At each end of a dispensing machine's base, a support carries a steel deck, 1.2 mm thick, and the end of a cover strip that lies above it. Measured from the middle of the support's footprint, the base plate offers a recess of 20.2 x 124.2 with R3 corners, 1.5 deep, with M4 threads 6.5 deep in its floor at y ±30; the deck lies flat, its underside 27.3 above that floor, and its screws come down from above, M4 at y ±51 reaching 8.8 mm below the deck and M3 at y ±8 reaching 5.8 mm. Deck and strip have no earth wire: they are earthed through these screws, the support and its bolts to the base plate. A hand may lean on the deck with 200 N, salty spills can creep in, and 120 supports are needed a year.

The support is a plain bar that fills the recess, 20 x 124 with 0.1 mm of play all round, and 27.3 high. The recess takes the side loads, so two M4 bolts are enough to hold it down.

Those bolts go in from above, where the deck must lie flat, so their heads sink into counterbores 8.3 deep. An M4 head is 4 high and stays well below the face. The 19 mm left under the head let a 25 mm bolt use 6 of the plate's 6.5 mm of thread.

The deck's M4 threads are 11 deep and the strip's M3 threads 8, both deeper than their screws reach. All holes stand in one line, with at least 6 mm of metal beside each counterbore.

I mill it from 6061 in two set-ups and anodise it against the salt. The oxide insulates, so all four threads and the floors of both counterbores are masked and stay bare for the earth; grease keeps the salt off them. 200 N is nothing for this section.

CAD program (build123d, mm):

```python
"""End block."""

from build123d import *

FOOT_H = 20
DECK_Z = 55
SKIN = 1.2
PLATE_T = 8
PLATE_Z = FOOT_H + PLATE_T
UNDER_DECK = DECK_Z - SKIN
BLOCK_SEAT = 1.5
BLOCK_R = 3
BOLT_HEAD_Z = 45.5
BLOCK_Z = PLATE_Z - BLOCK_SEAT
END_W = 20
END_L = 124
DECK_SCREW_YS, END_BOLT_YS, STRIP_SCREW_YS = (-51, 51), (-30, 30), (-8, 8)  # from the middle of the block
PITCH = {3: 0.5, 4: 0.7, 5: 0.8, 6: 1, 8: 1.25}
CLEAR = {3: 3.4, 4: 4.5, 5: 5.5}
UP = (0, 0, 1)
UNDER = (Align.CENTER, Align.CENTER, Align.MAX)


def facing(points, out):
    """Places at the points, with z along out."""
    return [Location(Plane(origin=p, z_dir=out)) for p in points]


def drill(points, out, d, depth):
    with Locations(*facing(points, out)):
        Cylinder(d / 2, depth, align=UNDER, mode=Mode.SUBTRACT)


def tap(points, out, d, depth):
    """A blind thread; its core hole runs three pitches further."""
    drill(points, out, d, depth)
    drill(points, out, {8: 6.8}.get(d, d - PITCH[d]), depth + 3 * PITCH[d])


def counterbore(points, out, d, through, depth):
    drill(points, out, CLEAR[d], through)
    drill(points, out, {3: 6, 4: 8}[d], depth)


def seated_block(length, width, height, bolt_ys=()):
    """A block for a seat of the base plate, with its counterbored bolt holes."""
    with BuildPart() as body:
        with BuildSketch():
            RectangleRounded(length, width, BLOCK_R)
        extrude(amount=height)
        if bolt_ys:
            counterbore([(0, y, height) for y in bolt_ys], UP, 4, height, BLOCK_Z + height - BOLT_HEAD_Z)
    return body.part


height = UNDER_DECK - BLOCK_Z
with BuildPart() as block:
    add(seated_block(END_W, END_L, height, END_BOLT_YS))
    tap([(0, y, height) for y in DECK_SCREW_YS], UP, 4, 11)
    tap([(0, y, height) for y in STRIP_SCREW_YS], UP, 3, 8)

result = block.part
```
